This is half of a spraying drone's landing gear: one piece that runs across under the hub and down to a skid on each side.

Datum is the middle of its level part, on its axis. Two hub clamps, 10 mm long with a 16 mm bore, sit at 80 mm left and right. The skids' axes are 233 mm out and 376 mm down. Each skid carries a socket, 16.2 mm in the bore and 20 mm deep, that leans 11° so that the legs spread. Its floor is 13 mm from the skid's axis, and a 3.4 mm cross hole in the hoop's plane is 13 mm above the floor.

A round tank starts 71 mm below the datum. Keep inside faces at least 150 mm from the middle there.

The machine weighs 14.4 kg empty and lands at 1 m/s on soil, so each of four legs sees 1.8 J. We need 300 a year, light and weatherproof.

One bent tube does the job without joints at the knees, where the load is high. It is 16 mm 6061-T6 with a 2 mm wall, left bare because this alloy weathers well.

The worst section is at the clamp's outer face, 148 mm inside the skid. The section modulus is 275 mm³, so the leg yields (240 MPa) at 275 × 240 / 148 = 450 N. A 1 mm wall would have only 166 mm³. I estimate that a leg stores about 1.1 J before it yields. Soil has to take the rest of the 1.8 J, so this needs a drop test, and hard ground may bend the leg.

Two bends of 79° at 65 mm radius, four times the diameter, form the knees over a mandrel. They leave the tube straight to 106 mm from the middle, so the clamps sit on straight tube. At the tank's top the legs' inner faces are about 166 mm out.

The only holes are the 3.4 mm ones near the ends, where bending is small.

The part in FreeCAD (millimetres):

```python
"""Hoop."""

from math import cos, radians, sin, tan

import FreeCAD as App
import Part
from FreeCAD import Vector

ARMS = range(0, 360, 60)
SIDE_ARMS = (0, 180)
FOLD = {a: 78.5 if a in SIDE_ARMS else 91 for a in ARMS}
PIVOT_R = 165
TUBE_RISE = 22
FOOT_AT = 890
BAR_D = 22
CLEAR = {3: 3.4, 4: 4.5, 5: 5.5}
LOWER_T = 2.28
PIVOT_UP = 15.5
PIVOT_Z = FOOT_AT * sin(radians(FOLD[60])) - TUBE_RISE * cos(radians(FOLD[60])) + BAR_D / 2
DECK = PIVOT_Z - PIVOT_UP  # top of the lower plate
BELLY = DECK - LOWER_T
CLIP_FOOT = 30
REST_AT = 410  # along a folded side arm, from its pivot to the hose clip that rests on the skid
LEG_D = 16
LEG_WALL = 2
LEG_BEND_R = 65
LEG_SPLAY = 11
HOOP_DROP = 11
SKID_D = 12
REST_RISE = TUBE_RISE - CLIP_FOOT - SKID_D / 2
SKID_X = PIVOT_R + REST_AT * cos(radians(FOLD[0])) + REST_RISE * sin(radians(FOLD[0]))
SKID_Z = PIVOT_Z - REST_AT * sin(radians(FOLD[0])) + REST_RISE * cos(radians(FOLD[0]))
HOOP_Z = BELLY - HOOP_DROP
TEE_FLOOR = 13
TEE_BOLT = 26
LEG_TANGENT = LEG_BEND_R * tan(radians(90 - LEG_SPLAY) / 2)
HOOP_HALF = SKID_X - (HOOP_Z - SKID_Z) * tan(radians(LEG_SPLAY)) - LEG_TANGENT
SIDES = (-1, 1)


def leg_frame(side):
    """On the skid's axis, with z up the leg and x outward."""
    turn = App.Placement(Vector(0, 0, 0), App.Rotation(Vector(0, 0, 1), 90 - 90 * side))
    return turn * App.Placement(Vector(SKID_X, 0, SKID_Z), App.Rotation(Vector(0, 1, 0), -LEG_SPLAY))


def on_hoop(side, up):
    drop = App.Placement(Vector(0, 0, -HOOP_Z), App.Rotation())
    return drop * leg_frame(side) * App.Placement(Vector(0, 0, up), App.Rotation())


knee = HOOP_HALF + LEG_TANGENT


def bend_point(side, angle):
    """On the bend's centreline, at an angle from its top."""
    a = radians(angle)
    return Vector(side * (HOOP_HALF + LEG_BEND_R * sin(a)), 0, LEG_BEND_R * (cos(a) - 1))


bend = 90 - LEG_SPLAY
left, right = [on_hoop(s, TEE_FLOOR) for s in SIDES]
path = Part.Wire([
    Part.LineSegment(left.Base, bend_point(-1, bend)).toShape(),
    Part.Arc(bend_point(-1, bend), bend_point(-1, bend / 2), bend_point(-1, 0)).toShape(),
    Part.LineSegment(bend_point(-1, 0), bend_point(1, 0)).toShape(),
    Part.Arc(bend_point(1, 0), bend_point(1, bend / 2), bend_point(1, bend)).toShape(),
    Part.LineSegment(bend_point(1, bend), right.Base).toShape(),
])


def rod(radius):
    """A round bar along the path."""
    normal = left.Rotation.multVec(Vector(0, 0, 1))
    profile = Part.Wire([Part.Circle(left.Base, normal, radius).toShape()])
    return path.makePipeShell([profile], True, False)


hoop = rod(LEG_D / 2).cut(rod(LEG_D / 2 - LEG_WALL))
for s in SIDES:
    bolt = Part.makeCylinder(CLEAR[3] / 2, 2 * LEG_D, Vector(-LEG_D, 0, 0), Vector(1, 0, 0))
    hoop = hoop.cut(bolt.transformed(on_hoop(s, TEE_BOLT).toMatrix()))

result = hoop
Part.show(result)
```
